This is the driven pulley for the robot's wrist bend: HTD 3M, 42 teeth, belt 6 mm wide. It goes on the reducer's input shaft. Measure from the shaft's shoulder. The 8 mm end is 9.5 mm long, with a key 3 mm wide standing 1.2 mm above it (5.5 mm of straight flank) and an M3 thread in its end face. The belt runs from 3.3 to 9.3 mm. The reducer's fixed case ends 0.5 mm behind the shoulder, and the inside of a cover lies 15 mm in front of it, so whatever holds the pulley on must fit in there as well. Peak torque is 1.23 N m, with reversals, at up to 2,500 rpm. The belt has to go on after the pulley is in place. 400 a year.

Length is scarce, so the pulley has no hub. It is a disc 10 mm long: a solid flange of 2.6 mm against the shoulder, then 7.4 mm of teeth, which gives the belt 0.7 mm of play each side.

The front is open, so the belt slips on with the pulley already fitted. A loose flange and an M3 end screw then close it. The pulley stands 0.5 mm past the shaft's end, so that screw clamps the pulley firmly. With a 1.5 mm flange and a low screw head, nearly 2 mm stay free under the cover.

The solid flange is 44 mm across, about 1 mm higher than the belt's back.

I use 6061-T6, turned, with milled tooth spaces, and anodised. The short key is the thing to check: 1.23 N m on a 4 mm radius is 307 N, over 1.2 x 5.5 mm, or 47 MPa. The alloy yields at well over 200.

The part in FreeCAD (millimetres):

```python
"""J5 reducer pulley."""

import math
import FreeCAD as App
import Part
from FreeCAD import Vector

# origin: on the bore's axis, at the shaft's shoulder
FLOOR = Vector(0, 0, 0)
UP = Vector(0, 0, 1)

HTD_3M = dict(pitch=3, line=0.38, root=0.91, deep=1.28, flank=7, tip=0.3)
PULLEY_FLANGE, BELT_PLAY = 2.5, 1.4
LEAD = 0.5


def pulley_sizes(form, teeth, wide, long, bore, key):
    tip = round(teeth * form["pitch"] / math.pi - 2 * form["line"], 2)
    return dict(form=form, teeth=teeth, tip=tip, flange=round(tip + 2 * PULLEY_FLANGE),
                face=wide + BELT_PLAY, long=long, bore=bore, key=key)


J5_LARGE = pulley_sizes(HTD_3M, 42, 6, 10, 8, (3, 1.2))


def between(a, b, share):
    return tuple(p + (q - p) * share for p, q in zip(a, b))


def pulley_profile(p):
    root, bore = p["long"] - p["face"], p["bore"] / 2
    flange, tip = p["flange"] / 2, p["tip"] / 2
    return [(bore, 0, LEAD), (flange, 0, 0.3), (flange, root, 0.3),
            (tip, root, 0), (tip, p["long"], 0), (bore, p["long"], 0.3)]


def chamfered(profile):
    """A (radius, z, chamfer) profile as plain corners."""
    out = []
    for before, (r, z, chamfer), after in zip(profile[-1:] + profile, profile, profile[1:] + profile[:1]):
        if chamfer:
            out += [between((r, z), other[:2], chamfer / math.dist((r, z), other[:2])) for other in (before, after)]
        else:
            out.append((r, z))
    return out


def revolved(profile):
    points = [Vector(r, 0, z) for r, z in chamfered(profile)]
    return Part.Face(Part.makePolygon(points + points[:1])).revolve(FLOOR, UP, 360)


def tooth_space(p):
    """The outline of an HTD groove that opens along x."""
    f = p["form"]
    angle = math.radians(f["flank"])
    flank = Vector(math.cos(angle), math.sin(angle), 0)
    out = Vector(-flank.y, flank.x, 0)
    root = Vector(p["tip"] / 2 - f["deep"] + f["root"], 0, 0)
    reach = p["tip"] / 2 - f["tip"] + 0.02
    beside = root + out * (f["root"] + f["tip"])
    long = math.sqrt(reach ** 2 - beside.dot(out) ** 2) - beside.dot(flank)
    tip = beside + flank * long
    radial = tip * (1 / tip.Length)
    bend = radial - out

    low = root + out * f["root"]
    high = tip - out * f["tip"]
    middle = tip + bend * (f["tip"] / bend.Length)
    land = tip + radial * f["tip"]
    low_2, high_2, middle_2, land_2 = [Vector(v.x, -v.y, 0) for v in (low, high, middle, land)]
    bottom = Vector(root.x - f["root"], 0, 0)
    outside = Vector(p["tip"], 0, 0)

    return Part.Wire([
        Part.Arc(low_2, bottom, low).toShape(),
        Part.LineSegment(low, high).toShape(),
        Part.Arc(high, middle, land).toShape(),
        Part.LineSegment(land, outside).toShape(),
        Part.LineSegment(outside, land_2).toShape(),
        Part.Arc(land_2, middle_2, high_2).toShape(),
        Part.LineSegment(high_2, low_2).toShape(),
    ])


def keyway_top(bore, key):
    return bore / 2 + key[1] + 0.2


p = J5_LARGE

part = revolved(pulley_profile(p))

space = Part.Face(tooth_space(p)).extrude(UP * p["face"])
space.translate(UP * (p["long"] - p["face"]))
spaces = [space.rotated(FLOOR, UP, k * 360 / p["teeth"]) for k in range(p["teeth"])]
part = part.cut(spaces)

keyway = Part.makeBox(keyway_top(p["bore"], p["key"]), p["key"][0], p["long"], Vector(0, -p["key"][0] / 2, 0))
part = part.cut(keyway)

result = part.removeSplitter()
Part.show(result)
```
